A robot's control tower needs its two sides and its top closed between a flat front sheet and a removable back sheet.

Datum: x from the tower's front, y from the centre line, z from the floor.
- The outline to follow is 890 wide, upright from z = 50 to 610, then 45° to a top at z = 655. The room between the two sheets is x = 2 to 148.
- Stop buttons, 22 mm, on both sides at x = 78, z = 481. They are struck by hand.
- Cable ways of 30 mm on both sides at x = 128, z = 128.
- Side y = 445: a 22 mm charging socket at x = 90, z = 305. Side y = -445: a recessed switch, 58 x 56, at x = 78, z = 242.
- On top: a sensor stand with M4 screws at x = 42 and 130, y = ±93, and at (15, 0); a camera with screws at x = 78, y = 251 and 283. Their cables enter at (100, 0), 30 mm, and (120, 267), 10 mm.
- Annual need: 200.

Separate sides and top would put four welded seams on the most visible edges. One strip, 146 mm wide and about 2 m long, needs only four bends of 45° and no seam.

The sheet is 2 mm DC01, which bends cleanly to a 2 mm inside radius. The folded corners make the strip stiff across its width, and the front sheet, welded along one edge, holds its shape when a stop button is struck.

All openings are laser-cut in the flat, before bending, and none crosses a bend. The top has seven holes for M4 clinch nuts, so the stand and the camera can be screwed on from outside after the tower is closed. Cable holes are sized for grommets, because a 2 mm edge would cut a loom.

CAD program (FreeCAD, mm):

```python
"""Tower hood. Sides, chamfers and top in one folded strip."""

import math
import FreeCAD as App
import Part
from FreeCAD import Vector

BASE_Z = 50
TOWER_D, TOWER_HALF, TOWER_Z, TOWER_CHAMFER, TOWER_T = 150, 445, 655, 45, 2
BUTTON_HOLE = 22.3
STOP_BUTTON_AT = (78, 481)
CUP_AT = (78, 242)
CUP_W = 58
CUP_H = 56
SOCKET_AT = (90, 305)
CORNER_PORT = (128, 128)
TOP_PORTS = [(100, 0), (120, 267)]
LOOM_PORT = 30
LEAD_PORT = 10
PEDESTAL_SCREWS, PEDESTAL_FRONT_SCREW = [(x, 93 * s) for x in (42, 130) for s in (-1, 1)], (15, 0)
CAMERA_AT = (78, 267)
CAMERA_FOOT_SCREWS = (-16, 16)
CLINCH_HOLE = {3: 4.2, 4: 5.4, 5: 6.4}
Y = Vector(0, 1, 0)
Z = Vector(0, 0, 1)


def rods(points, way, d, length):
    return [Part.makeCylinder(d / 2, length, Vector(*p), way) for p in points]


def tower_block(inset, radius):
    """The tower's outline moved in by inset, as a solid block with its bends rounded."""
    half, height = TOWER_HALF - inset, TOWER_Z - inset
    chamfer = TOWER_CHAMFER - inset * (2 - math.sqrt(2))
    shoulder, top = height - chamfer, half - chamfer
    corners = [(half, BASE_Z), (half, shoulder), (top, height), (-top, height), (-half, shoulder), (-half, BASE_Z)]
    points = [Vector(TOWER_T, y, z) for y, z in corners]
    face = Part.Face(Part.makePolygon(points + points[:1]))
    block = face.extrude(Vector(TOWER_D - 2 * TOWER_T, 0, 0))
    bends = [e for e in block.Edges if e.BoundBox.XLength > 1 and e.CenterOfMass.z > BASE_Z + 1]
    return block.makeFillet(radius, bends)


def top_screws():
    return PEDESTAL_SCREWS + [PEDESTAL_FRONT_SCREW] + [(CAMERA_AT[0], CAMERA_AT[1] + y) for y in CAMERA_FOOT_SCREWS]


hood = tower_block(0, 2 * TOWER_T).cut(tower_block(TOWER_T, TOWER_T))

cup = Part.makeBox(CUP_W, TOWER_T, CUP_H, Vector(CUP_AT[0] - CUP_W / 2, -TOWER_HALF, CUP_AT[1] - CUP_H / 2))
cup = cup.makeFillet(1, [e for e in cup.Edges if e.Length < TOWER_T + 0.1])

holes = [cup]
for s in (-1, 1):
    holes += rods([(STOP_BUTTON_AT[0], s * TOWER_HALF, STOP_BUTTON_AT[1])], Y * -s, BUTTON_HOLE, TOWER_T)
    holes += rods([(CORNER_PORT[0], s * TOWER_HALF, CORNER_PORT[1])], Y * -s, LOOM_PORT, TOWER_T)
holes += rods([(SOCKET_AT[0], TOWER_HALF, SOCKET_AT[1])], Y * -1, BUTTON_HOLE, TOWER_T)  # the charging socket
for (x, y), d in zip(TOP_PORTS, (LOOM_PORT, LEAD_PORT)):
    holes += rods([(x, y, TOWER_Z)], Z * -1, d, TOWER_T)
holes += rods([(x, y, TOWER_Z) for x, y in top_screws()], Z * -1, CLINCH_HOLE[4], TOWER_T)

result = hood.cut(holes).removeSplitter()
Part.show(result)
```
